Three identical compound gears step down a toy motor's speed, 3:1 from each to the next wheel. Each spins freely on a 2 mm steel rod. All teeth are 0.5 module, 20°; mating pinions are shifted by +0.3 and mating wheels by −0.3. Axial positions run from the gear's back face. Its large side has 36 teeth and is driven near the back by a 10-tooth pinion at 11.45 mm centres or a 12-tooth one at 11.95 mm. Its small side drives a 36-tooth wheel, also at 11.95 mm, that lies from 2.0 to 3.3 mm, or to 3.7 mm at the slowest place. The next part on the rod starts at 4.0 mm. The fastest turns at 2,220 rpm. The slowest carries 29 N mm in a stall. They run dry, and children drop them onto the rods. 150,000 a year.

A 3:1 step into a 36-tooth wheel calls for 12 teeth on the small side. Unshifted, 12 teeth would be undercut at the root. A profile shift of +0.3 just avoids that, and the large side takes −0.3 so that the centres stay put.

Neighbouring wheels overlap in plan, so the large side must end before 2.0 mm. I make it 1.3 mm wide. The pinion runs on to 3.9 mm, which covers the driven wheel and leaves 0.1 mm to the next part.

In a stall the slowest pinion's teeth carry 29 / 3 = 9.7 N. Over 1.7 mm that is 9.7 / (1.7 × 0.5 × 0.3) = 38 MPa, against about 65 for acetal, which also runs dry on steel.

It is moulded in one piece, with all the teeth in one mould half so that the two rings stay concentric. The bore is 2.15 mm with a lead-in at the back. The gate lies in a dimple 0.4 mm deep in the back, where its stub touches nothing.

CAD program (CadQuery, mm):

```python
"""Green gear."""

import math
import cadquery as cq

LEAD = 0.3                      # lead-in chamfer
ROD_D = 2
PRESSURE_ANGLE = 20
MODULE, SHIFT, BACKLASH = 0.5, 0.3, 0.12
GEAR_PLAY = 0.15
WHEEL_TEETH = 36
GREEN_TEETH = 12
GREEN_T = 1.3
GREEN_L = 3.9
DIMPLE_D = 2.2
DIMPLE_H = 0.4
WHEEL_GATE = (5.5, 0)


def polar(origin, radius, angle):
    """The point at a radius and angle from origin."""
    return origin[0] + radius * math.cos(math.radians(angle)), origin[1] + radius * math.sin(math.radians(angle))


def gear_outline(module, count, shift, thin, addendum=1):
    """Involute teeth with round roots, one on +X; thin is this gear's share of the backlash."""
    angle = math.radians(PRESSURE_ANGLE)
    pitch = module * count / 2
    base, tip = pitch * math.cos(angle), pitch + module * (addendum + shift)
    root, bottom = (pitch - module * (dedendum - shift) for dedendum in (1.1, 1.35))

    def half_tooth(r):
        roll = math.acos(min(base / r, 1))
        at_pitch = (math.pi / 2 + 2 * shift * math.tan(angle)) / count - thin / 2 / pitch
        return math.degrees(at_pitch + math.tan(angle) - angle - math.tan(roll) + roll)

    flank = (base, 0.6 * base + 0.4 * tip, tip)
    outline = cq.Workplane("XY").moveTo(*polar((0, 0), root, -half_tooth(root)))
    for k in range(count):
        rise, fall = ([polar((0, 0), r, k * 360 / count + way * half_tooth(r)) for r in flank] for way in (-1, 1))
        feet = [polar((0, 0), root, (k + n) * 360 / count + way * half_tooth(root)) for n, way in ((0, 1), (1, -1))]
        outline = (
            outline.lineTo(*rise[0])
            .threePointArc(rise[1], rise[2])
            .lineTo(*fall[2])
            .threePointArc(fall[1], fall[0])
            .lineTo(*feet[0])
            .threePointArc(polar((0, 0), bottom, (k + 0.5) * 360 / count), feet[1])
        )
    return outline.close()


def fine_pinion(teeth):
    return gear_outline(MODULE, teeth, SHIFT, BACKLASH * 0.3, addendum=0.9)


teeth = GREEN_TEETH
width = GREEN_T
length = GREEN_L

wheel = gear_outline(MODULE, WHEEL_TEETH, -SHIFT, BACKLASH * 0.7).extrude(width)
pinion = fine_pinion(teeth).extrude(length)

# Rod hole, with the lead-in at its lower mouth
bore_r = (ROD_D + GEAR_PLAY) / 2
bore = (
    cq.Workplane("XZ")
    .polyline([(0, 0), (bore_r + LEAD / 2, 0), (bore_r, LEAD), (bore_r, length), (0, length)])
    .close()
    .revolve(360, (0, 0, 0), (0, 1, 0))
)

# Sinks the gate below the lower face
dimple = cq.Workplane("XY").center(*WHEEL_GATE).circle(DIMPLE_D / 2).extrude(DIMPLE_H, taper=20)

result = wheel.union(pinion).cut(bore).cut(dimple)
```
